- Carries 24 V at 3.2 A from a charging dock's sprung pin into a small indoor rover. 600 a year.
- Datum: centre of an M3 screw on the hull's front; y up, z outward from the boss face.
- The pin presses upward on a level face 17.5 mm below the datum, anywhere from z = 2 to z = 7.
- A bumper cap is held by the same screw. Its post ends at z = 1, and its outer face is at z = 10.
- The cap's lower wall has its underside at y = -16. The way through beside the hull is 8.9 mm wide and ends at z = 1.3.
- The current enters the hull through a 3.4 mm hole at y = 27, in a boss 8 mm across whose face is also at z = 0. Boss and wall are 8.4 mm thick together. Inside, it meets an M3 ring terminal.
- The face that the pin meets must not tarnish.

The pin needs a level face outside the cap and the current needs a path to a hole 44.5 mm higher. One bent strip does both without a joint between them.

I cut it from 1 mm brass, which fills the gap under the cap's post, and bend it once round a 1 mm radius. Brass takes that bend and conducts well; nickel plating keeps the face from tarnishing. The strip is 8 mm wide, so it passes the 8.9 mm opening. Beside the screw hole 4.6 mm² is left, which carries 3.2 A at only 0.7 A/mm², so handling and pin pressure matter more than current.

The foot reaches 8 mm out and stays 2 mm behind the cap's face, where knocks miss it. It clears the cap's underside by 0.5 mm. The upper end widens to a 12 mm disc, which gives a clinched M3 stud enough metal round its 3 mm hole.

The model, in FreeCAD:

```python
"""Dock contact. Its screw is at the origin; the foot turns outward under the end cap."""

import math

import FreeCAD as App
import Part
from FreeCAD import Vector

CLEAR = {3: 3.4, 4: 4.5, 5: 5.5, 6: 6.6}  # clearance holes, ISO 273 medium
CAP_BOTTOM = -43
CAP_LOWER = [(-25, -27), (25, -27)]
CONTACT_W, CONTACT_T, CONTACT_FOOT = 8, 1, 8
CONTACT_RISE = 27
STUD_D = 3


def strip(drop, rise, foot, t, r, x):
    """The section of an L-shaped sheet in the plane at x, with a bend of inner radius r."""
    cy, cz = -drop + t + r, t + r  # centre of the bend

    def bend(radius):
        d = radius * math.sqrt(0.5)
        return Part.Arc(Vector(x, cy - radius, cz), Vector(x, cy - d, cz - d), Vector(x, cy, cz - radius)).toShape()

    flat = Part.makePolygon([
        Vector(x, cy, 0),
        Vector(x, rise, 0),
        Vector(x, rise, t),
        Vector(x, cy, t),
    ])
    upright = Part.makePolygon([
        Vector(x, -drop + t, cz),
        Vector(x, -drop + t, foot),
        Vector(x, -drop, foot),
        Vector(x, -drop, cz),
    ])
    return Part.Face(Part.Wire(flat.Edges + [bend(r)] + upright.Edges + [bend(r + t)]))


CONTACT_DROP = CAP_LOWER[0][1] - CAP_BOTTOM + CONTACT_T + 0.5  # from its screw to its underside

section = strip(CONTACT_DROP, CONTACT_RISE, CONTACT_FOOT, CONTACT_T, CONTACT_T, -CONTACT_W / 2)
contact = section.extrude(Vector(CONTACT_W, 0, 0))

stud = Vector(0, CONTACT_RISE, 0)
pad = Part.makeCylinder(2 * STUD_D, CONTACT_T, stud)
pad.rotate(stud, Vector(0, 0, 1), -90)  # keeps the seam inside the strip
contact = contact.fuse(pad).removeSplitter()

contact = contact.cut(Part.makeCylinder(CLEAR[3] / 2, CONTACT_T + 2, Vector(0, 0, -1)))
contact = contact.cut(Part.makeCylinder(STUD_D / 2, CONTACT_T + 2, stud - Vector(0, 0, 1)))

result = contact
Part.show(result)
```
